- Job: one of two support legs of a driverless pallet stacker. It joins the chassis to a wheel bogie under the fork.
- Datum: rear face of the chassis web (y = 0, running rearward) and the floor (z = 0).
- Front end: butts the web. Over the first 120 mm, a mast foot plate lies on top, its underside at z = 78, a mast block is welded to one side, and a tie to the other leg is welded to the other.
- Rear: bogie pivot at y = 839, z = 40. The bogie is 78 mm wide over two links, each 190 long and 44 high and centred on the pivot. It must rock 7° either way and no further. Two plates beside the bogie carry the pivot and are welded to the leg.
- Room: 90 mm wide between fork stiffeners up to y = 599, and 120 mm beyond; lowered fork underside at z = 82; at least 15 mm off the floor.
- Load: up to 10.5 kN upward at the pivot.
- Dry indoor floors; 600 a year.

The leg is a cantilever with very little height. The foot plate fixes its top at 78 mm, and I keep 18 mm under it, so it is 60 mm high. An 80 mm width lets the two pivot plates lie flat on its sides and still pass the 78 mm bogie, with 5 mm left to the fork's stiffeners on each side.

The worst section is where the mast block ends, 719 mm from the pivot: 10.5 kN × 719 mm = 7.6 kN m, over 80 × 60² / 6 = 48 cm³, gives 158 MPa. That suits S355 with a factor of about two. A solid flat bar does it with one saw cut and no long seams, and it is powder coated after welding.

The length is 740 mm, which leaves 4 mm to the level bogie links. A link's corner never reaches further than 97.5 mm from the pivot, so it passes the leg's end face with 1.5 mm to spare. With a leg 2 mm longer the corner would land on that face at 7°, and the leg would also be the bogie's stop. But such a stop hangs on tenths of a millimetre: a gap 0.6 mm wider lets the corner swing past, and one 0.5 mm narrower stops it at 4.8°. A sawn end and welded plates don't hold that. Boring the pivot holes after welding isn't enough: ± 0.1 mm there and ± 0.1 mm on the links still leave 6.1° to 8.4°.

The links are to be stopped from above instead, and I ask the designer of the two pivot plates for two lugs on each. They are 8 mm thick and 20 mm long, are welded onto the plates' top edges, 30 mm above the pivot, and reach 10 mm inward over the links. Their outer edges lie 64 mm in front of and behind the pivot. There half a millimetre makes only 0.4°, and the lugs end level with the leg's top, 4 mm under the lowered fork. To seat the rear lugs, the plates' upper rear corners must be square instead of rounded to 24 mm, and the bogie must go in from below. The leg depends on these lugs: without them nothing keeps the bogie to 7°.

The part in build123d (millimetres):

```python
"""Leg, drawn standing on its front end.

z = 0 is the web's rear face and z runs rearward; x runs across, and y down from the leg's middle, 48 mm above the floor.
BULKHEAD_Y (the web's rear face) and BOGIE_Y (the pivot) are measured from the vehicle's front.
"""

from build123d import *

BULKHEAD_Y = 311
LEG_W = 80
LEG_H = 60
BOGIE_Y = 1150
LINK_L = 190
LINK_GAP = 4  # the links' corners come 2 mm nearer at 7°, and never more than 2.5 mm, and must pass the leg
LEG_END = BOGIE_Y - LINK_L / 2 - LINK_GAP


def block(at, w, d, h, r=0, mode=Mode.ADD):
    """A block standing on a point, its upright edges rounded."""
    with BuildSketch(Plane(at), mode=Mode.PRIVATE) as base:
        RectangleRounded(w, d, r) if r else Rectangle(w, d)
    extrude(base.sketch, h, mode=mode)


with BuildPart() as leg:
    block((0, 0, 0), LEG_W, LEG_H, LEG_END - BULKHEAD_Y)

result = leg.part
```
